- Covers the three live terminals at either end of a 415 V switch body. The lower end is the upper one turned by 180°.
- Sizes in mm: across from the centre line, forward from the mounting face, inward from the body's end wall.
- Body end: 68 wide, front at 41.2 forward. A wider waist begins 15.2 inward.
- Barbs on both sides: 10.5 inward, 15.5 forward, 4 wide, 0.9 proud.
- Cable mouths: 10.4 x 9.3, at 0 and ±23.5 across, centred 14.1 forward.
- Terminal screws: 8.5 inward, heads up to 40.4 forward, 3 mm key.
- Mounting lug: 2.8 thick, from -2 to 24 across. The lower end also has a latch tail, 10 wide on the centre line and equally high. The latch's body, 4.8 high, must be stopped 2.4 outside the end wall.
- IP20 with cables fitted, flame-retardant; 100,000 a year.

One moulding serves both ends, because its rear notch, from -6 to 24.3 mm across and 3 mm deep, clears the lug at either end and the latch's tail at the lower one. The wall above the notch stops the latch.

It is a cap, open at the back and toward the body's middle, that slides on endwise. Each cheek must spread about 0.6 mm over its barb, so I use unfilled PA6 V0 with walls of 1.6 to 1.7 mm. Windows of 4.3 x 2.4 mm then catch the barbs with 0.2 mm of play.

The cable entries repeat the 10.4 x 9.3 mm mouths. Collars bridge the 2.4 mm to the end wall, so that no strand strays into the gap. Screw holes of 6.5 mm pass the key but not a 12 mm test finger. A fingertip may still reach live metal through an empty entry, so IP20 counts only with cables in and is to be tested.

The front also has two 2 mm slits; the end face has round ports and marker fields.

CAD program (build123d, mm):

```python
"""Terminal shroud. Origin at the back of its top face; z upward, the front toward -y."""

from build123d import *

DRAFT, WALL, PLAY, SNAP_PLAY = 0.5, 2, 0.3, 0.2
SHUT_OFF = 3  # the lean of edges where a mould's halves shut on each other
CUT = Mode.SUBTRACT
WIDTH, HEIGHT, DECK, PITCH = 72, 84, 43, 23.5
END_W = 68
END_H = 76
LUG_X = 11
LUG_W = 26
LUG_T = 2.8
BARB_Y = 27.5
BARB_Z = 15.5
BARB_W = 4
SHROUD_H, SHROUD_WALL, ACCESS_D = 19, 1.6, 6.5
ENTRY_W, ENTRY_L, ENTRY_Z, SURROUND = 10.4, 9.3, 14.1, 17
PORT_D, PORT_Z, MARKER_L, MARKER_Z = 6.5, 27.5, 7, 36
RELIEFS = (13, 23.5), (25.5, DECK + 1)
LATCH_W = 10
TERMINAL_Y = 29.5


def both(x, y):
    return [(x, y), (-x, -y)]


POLES, BETWEEN = (-PITCH, 0, PITCH), PITCH / 2


def pad(outline, z0, z1, at=((0, 0),), mode=Mode.ADD, draft=DRAFT, ease=0, lean=None):
    """Extrudes an outline from z0 to z1 at each place, with draft toward z1; ease rounds the edges there.

    lean names an axis: the two end faces along it take the shut-off angle.
    """
    way = 1 if z1 > z0 else -1
    solid = extrude(outline, abs(z1 - z0), dir=(0, 0, way), mode=Mode.PRIVATE).solid()
    if draft:
        solid = solid.draft(solid.faces().filter_by(Plane.XY, reverse=True), Plane.XY, way * draft)
    if lean:
        ends = solid.faces().sort_by(lean)
        solid = solid.draft([ends[0], ends[-1]], Plane.XY, way * SHUT_OFF)
    if ease:
        solid = solid.fillet(ease, solid.faces().sort_by(Axis.Z, reverse=way > 0)[0].edges())
    with Locations(*[(x, y, z0) for x, y in at]):
        add(solid, mode=mode)


def block(w, h, z0, z1, at=((0, 0),), mode=Mode.ADD, r=0, draft=DRAFT, ease=0, lean=None):
    """A drafted wall or pocket."""
    with BuildSketch() as outline:
        RectangleRounded(w, h, r) if r else Rectangle(w, h)
    pad(outline.sketch, z0, z1, at, mode, draft, ease, lean)


def post(d, z0, z1, at=((0, 0),), mode=Mode.ADD, draft=DRAFT, ease=0):
    """A drafted boss or hole."""
    with BuildSketch() as outline:
        Circle(d / 2)
    pad(outline.sketch, z0, z1, at, mode, draft, ease)


with BuildPart() as shroud:
    block(WIDTH, DECK, -SHROUD_H, 0, [(0, -DECK / 2)])
    fillet([e for e in shroud.edges() if e.center().Y < -1 and e.center().Z > 1 - SHROUD_H], 1.5)
    block(END_W + 2 * PLAY, 2 * (DECK - SHROUD_WALL), -SHROUD_H, -SHROUD_WALL, mode=CUT)
    entries, rest = [(x, -ENTRY_Z) for x in POLES], (END_H - HEIGHT) / 2
    block(ENTRY_W + 3, ENTRY_L + 3, -SHROUD_WALL, rest, entries, r=2)
    block(ENTRY_W, ENTRY_L, 0, rest, entries, CUT, r=1)
    block(SURROUND, SURROUND, 0, -0.4, entries, CUT, r=1)
    post(PORT_D, 0, -SHROUD_WALL, [(x, -PORT_Z) for x in POLES], CUT)
    block(ENTRY_W, MARKER_L, 0, -0.4, [(x, -MARKER_Z) for x in POLES], CUT, r=1)
    # Notch for the lug and the latch
    left, right = -LATCH_W / 2 - 1, LUG_X + LUG_W / 2 + PLAY
    block(right - left, 2 * LUG_T + 0.4, 0, -SHROUD_WALL, [((left + right) / 2, 0)], CUT, draft=0)
    # Screwdriver holes, and slits between the poles
    with BuildSketch(Plane.XZ.offset(DECK)):
        with Locations(*[(x, TERMINAL_Y - HEIGHT / 2) for x in POLES]):
            Circle(ACCESS_D / 2)
        with Locations(*both(BETWEEN, 0)):
            Rectangle(2, SHROUD_H, align=(Align.CENTER, Align.MAX))
    extrude(amount=-WALL, mode=CUT)
    # Cheeks: snap windows, and two reliefs along the lower edge
    catch = BARB_Y - HEIGHT / 2 - SNAP_PLAY
    block(WIDTH, BARB_W + PLAY, catch, catch + 2.4, [(0, -BARB_Z)], CUT, draft=0)
    for start, end in RELIEFS:
        block(6, end - start, -SHROUD_H, 2.5 - SHROUD_H, [(s * WIDTH / 2, -(start + end) / 2) for s in (1, -1)], CUT, draft=0)

result = shroud.part
```
